A small robot's gear motor has a case split through the motor's axis. This is the half that takes the screw heads. Distances run from the output axis toward the motor, and outward from the split.

- TT size: 22.5 mm high, 9.4 mm deep, 3 mm cross holes at 20.5 mm, 8.75 mm either side.
- Output journal 6.88 mm, greased, 250 rpm, about 5 N.
- Fixed steel gear pin, 2 mm, at 11.25 mm, ending 10 mm out.
- Gears: 18.9 mm diameter round the output axis and 16.4 mm round the pin; they need 8.1 mm of depth.
- Motor: front at 25.8 mm, 20.1 mm round with flats 15.1 mm apart, nose 6.1 mm. It slides in with a 5.7 mm pinion fitted.
- Other half: two 1.7 mm locating holes 8.3 mm behind the axis and 8.3 mm either side; pilots for 2 x 14 screws with 3.8 mm heads at 22.8 mm, 5.2 mm either side.
- Chassis below: 3 mm slots, 3 mm behind and 31 mm ahead. A 2.5 mm tie holds the case 13.8 mm behind.
- A strap hooks on at 30.6 mm.
- 4,000 a year.

With pin, journal, bosses and gear room all lying along the shaft, the half can be moulded in ABS and drawn straight off the split with 0.5° of draft. Walls are 1.2 mm (1.08 mm in the neck round the motor) and the floor 1.3 mm, which leaves the largest gear 0.6 mm to the wall.

The journal runs in a plain 7 mm bore. A 0.4 mm collar makes it 1.7 mm long, so the pressure is 5 / (7 x 1.7) = 0.42 MPa and no bush is needed. The floor is too thin to hold the gear pin, so a 2 mm boss outside deepens its blind, slightly tight seat.

The neck clears the motor by 0.15 mm, and a 6.25 mm tunnel between the screw bosses lets the pinion through. Two 1.6 mm pegs locate the halves, and 4 mm counterbores sink the screw heads. Half of each chassis key, half the rear tie's eye and a ramped lug for the strap are moulded on, so the case needs no brackets.

The part in build123d (millimetres):

```python
"""Outer case. The origin is where the output axis meets the split: the motor lies at -x, the chassis at -y, and +z points outward."""

from math import radians, tan
from build123d import *

UP = (Align.CENTER, Align.CENTER, Align.MIN)
DOWN = (Align.CENTER, Align.CENTER, Align.MAX)
CUT = Mode.SUBTRACT
SIDES = (1, -1)  # +y and -y, above and below the output axis
DRAFT = 0.5
LEAD_IN = 0.3
CASE_W, CASE_T, CASE_REAR, CASE_FRONT, CASE_CORNER, CASE_EDGE = 22.5, 18.8, 11.2, 25.8, 5, 0.4
CASE_WALL, CASE_FLOOR = 1.2, 1.3
NECK_L, NECK_D, NECK_T = 11, 22.4, 17.4
EYE_AT, EYE_W, EYE_L, EYE_T, EYE_HOLE = 13.8, 5.4, 5.3, 2.8, 3
CROSS_HOLE_AT, CROSS_HOLE_PITCH, CROSS_HOLE_D, CROSS_BOSS_D = 20.5, 17.5, 3, 5.2
CASE_SCREW_AT, CASE_SCREW_PITCH, CASE_SCREW_BOSS = 22.8, 10.4, 5.8
CASE_SCREW_D = 2
CASE_SCREW_HEAD = 3.8
CASE_SCREW_SINK = 1.6
PEG_AT, PEG_D, PEG_L, PEG_BOSS = 8.3, 1.6, 2, 3.4
COLLAR_D, COLLAR_H = 9, 0.4
LOCATOR_D, LOCATOR_H = 4, 2  # the boss round each end of the gear pin
KEYS_AT = (3, -31)
KEY_L = 4
KEY_T = 2.8
KEY_H = 2
LUG_AT, LUG_L, LUG_W, LUG_H, LUG_WINDOW = 30.6, 3.4, 5, 0.8, 2
JOURNAL_BORE = 7  # the acetal shaft, greased, runs straight in the case at 250 rpm
MODULE = 0.5
PINION_TEETH = 9
SECOND_TEETH = 36
GEAR_CENTRES = MODULE * (PINION_TEETH + SECOND_TEETH) / 2
PIN_D = 2
GEAR_PIN_L = 20
GEAR_PIN_GRIP = 0.02
GEAR_PIN_ROOM = 0.3
CASE_INSIDE = CASE_T / 2 - CASE_FLOOR
MOTOR_D = 20.1
MOTOR_FLATS = 15.1
MOTOR_NOSE_D = 6.1
MOTOR_PLAY = 0.15


def rise(height, angle=DRAFT):
    return height * tan(radians(angle))


def rounded_polygon(corners):
    """A face through corners (x, y) or (x, y, radius)."""
    with BuildSketch(mode=Mode.PRIVATE) as face:
        Polygon(*[c[:2] for c in corners], align=None)
        for x, y, *radius in corners:
            if radius:
                fillet(face.vertices().sort_by_distance((x, y, 0))[0], radius[0])
    return face.sketch


def turned(corners):
    """A solid of revolution about z through corners (r, z) or (r, z, radius)."""
    with BuildPart(mode=Mode.PRIVATE) as solid:
        with BuildSketch(Plane.XZ):
            add(rounded_polygon(corners))
        revolve(axis=Axis.Z)
    return solid.part


def flatted(diameter, flats):
    with BuildSketch(mode=Mode.PRIVATE) as section:
        Circle(diameter / 2)
        Rectangle(diameter + 1, flats, mode=Mode.INTERSECT)
    return section.sketch


CASE_SCREWS = [(-CASE_SCREW_AT, side * CASE_SCREW_PITCH / 2) for side in SIDES]
CROSS_HOLES = [(-CROSS_HOLE_AT, side * CROSS_HOLE_PITCH / 2) for side in SIDES]
PEGS = [(PEG_AT, side * PEG_AT) for side in SIDES]


def case_outline(inset):
    half, rear, front = CASE_W / 2 - inset, CASE_REAR - inset, inset - CASE_FRONT
    return rounded_polygon([(front, -half, 0.5), (rear, -half, CASE_CORNER - inset), (rear, half, CASE_CORNER - inset), (front, half, 0.5)])


def neck_half(diameter, flats, start, end):
    """Half a flatted round along x, with draft on both ends."""
    with BuildPart(mode=Mode.PRIVATE) as neck:
        extrude(Plane.YZ.offset(start) * flatted(diameter, flats), amount=end - start)
        with BuildSketch():
            with Locations(((start + end) / 2, 0)):
                Rectangle(end - start, 2 * diameter)
        extrude(amount=flats, taper=DRAFT, mode=Mode.INTERSECT)
    return neck.part


def cored_hole(diameter, depth):
    """This wide at its far end, with draft toward the parting face."""
    return turned([(0, 0), (diameter / 2 + rise(depth), 0), (diameter / 2, depth), (0, depth)])


def gear_room():
    with BuildSketch(mode=Mode.PRIVATE) as room:
        add(case_outline(CASE_WALL))
    with BuildPart(mode=Mode.PRIVATE) as hollow:
        extrude(room.sketch, amount=CASE_INSIDE, taper=DRAFT)
        fillet(hollow.faces().sort_by(Axis.Z)[-1].edges(), CASE_EDGE)
        for places, d in ((PEGS, PEG_BOSS), (CROSS_HOLES, CROSS_BOSS_D), (CASE_SCREWS, CASE_SCREW_BOSS)):
            with Locations(*places):
                Cone(d / 2, d / 2 + rise(CASE_INSIDE), CASE_INSIDE, align=UP, mode=CUT)
    return max(hollow.solids(), key=lambda s: s.volume)


def pin_seat():
    """The blind hole that the gear pin is pressed into, with its lead-in."""
    r, mouth, floor = (PIN_D - GEAR_PIN_GRIP) / 2, CASE_INSIDE, GEAR_PIN_L / 2 + GEAR_PIN_ROOM
    return turned([(0, mouth - 1), (r + LEAD_IN, mouth - 1), (r + LEAD_IN, mouth), (r, mouth + LEAD_IN), (r, floor), (0, floor)])


def case_key(side):
    """Half a key on this side of y, with a lead-in round its tip."""
    root = CASE_W / 2 - CASE_WALL / 2
    with BuildPart(mode=Mode.PRIVATE) as key:
        with Locations((0, side * (root + CASE_W / 2 + KEY_H) / 2, 0)):
            Box(KEY_L, CASE_W / 2 + KEY_H - root, KEY_T)
        chamfer(key.faces().sort_by(Axis.Y)[-(side > 0)].edges(), 2 * LEAD_IN)
        split(bisect_by=Plane.XY)
    return key.part


def case_half(key_side):
    """What both halves share, so that the gears go in either way round. The parting face lies on z = 0."""
    with BuildPart(mode=Mode.PRIVATE) as half:
        extrude(case_outline(0), amount=CASE_T / 2, taper=DRAFT)
        fillet(half.faces().sort_by(Axis.Z)[-1].edges(), CASE_EDGE)
        add(neck_half(NECK_D, NECK_T, -CASE_FRONT - NECK_L, 1 - CASE_FRONT))
        extrude(rounded_polygon([(CASE_REAR - 1, -EYE_W / 2), (CASE_REAR + EYE_L, -EYE_W / 2, 1), (CASE_REAR + EYE_L, EYE_W / 2, 1),
                                 (CASE_REAR - 1, EYE_W / 2)]), amount=EYE_T / 2)
        with Locations((0, 0, CASE_T / 2)):
            Cylinder(COLLAR_D / 2, COLLAR_H, align=UP)
        with Locations((-GEAR_CENTRES, 0, CASE_T / 2)):
            Cone(LOCATOR_D / 2, LOCATOR_D / 2 - 0.1, LOCATOR_H, align=UP)
        with Locations(*[(x, 0) for x in KEYS_AT]):
            add(case_key(key_side))
        with BuildSketch(Plane.XZ):  # lug for the strap, with a ramp
            Polygon((-LUG_AT, NECK_T / 2), (-LUG_AT, NECK_T / 2 + LUG_H), (-LUG_AT - 1, NECK_T / 2 + LUG_H), (-LUG_AT - LUG_L, NECK_T / 2), align=None)
        extrude(amount=LUG_W / 2, both=True)
        add(gear_room(), mode=CUT)
        add(neck_half(MOTOR_D + MOTOR_PLAY, MOTOR_FLATS + MOTOR_PLAY, -CASE_FRONT - NECK_L - 2, rise(MOTOR_FLATS / 2) - CASE_FRONT), mode=CUT)
        add(neck_half(MOTOR_NOSE_D + MOTOR_PLAY, MOTOR_D, -CASE_FRONT - 1, -CASE_SCREW_AT + CASE_SCREW_BOSS / 2), mode=CUT)
        with Locations((LUG_WINDOW / 2 - LUG_AT, 0, 0)):
            Box(LUG_WINDOW, LUG_W, CASE_T + 2, align=UP, mode=CUT)
        Hole(JOURNAL_BORE / 2)
        with Locations((-GEAR_CENTRES, 0)):
            add(pin_seat(), mode=CUT)
        with Locations((EYE_AT, 0)):
            Hole(EYE_HOLE / 2)
        with Locations(*CROSS_HOLES):
            add(cored_hole(CROSS_HOLE_D, CASE_T / 2), mode=CUT)
    return half.part


with BuildPart() as case:
    add(case_half(-1))
    with Locations(*PEGS):
        add(turned([(0, -PEG_L), (PEG_D / 2 - LEAD_IN, -PEG_L), (PEG_D / 2, LEAD_IN - PEG_L), (PEG_D / 2, 0), (0, 0)]))
    with Locations(*CASE_SCREWS):
        add(cored_hole(CASE_SCREW_D + 0.2, CASE_T / 2), mode=CUT)
        with Locations((0, 0, CASE_T / 2)):
            Cylinder(CASE_SCREW_HEAD / 2 + 0.1, CASE_SCREW_SINK, align=DOWN, mode=CUT)

result = case.part
```
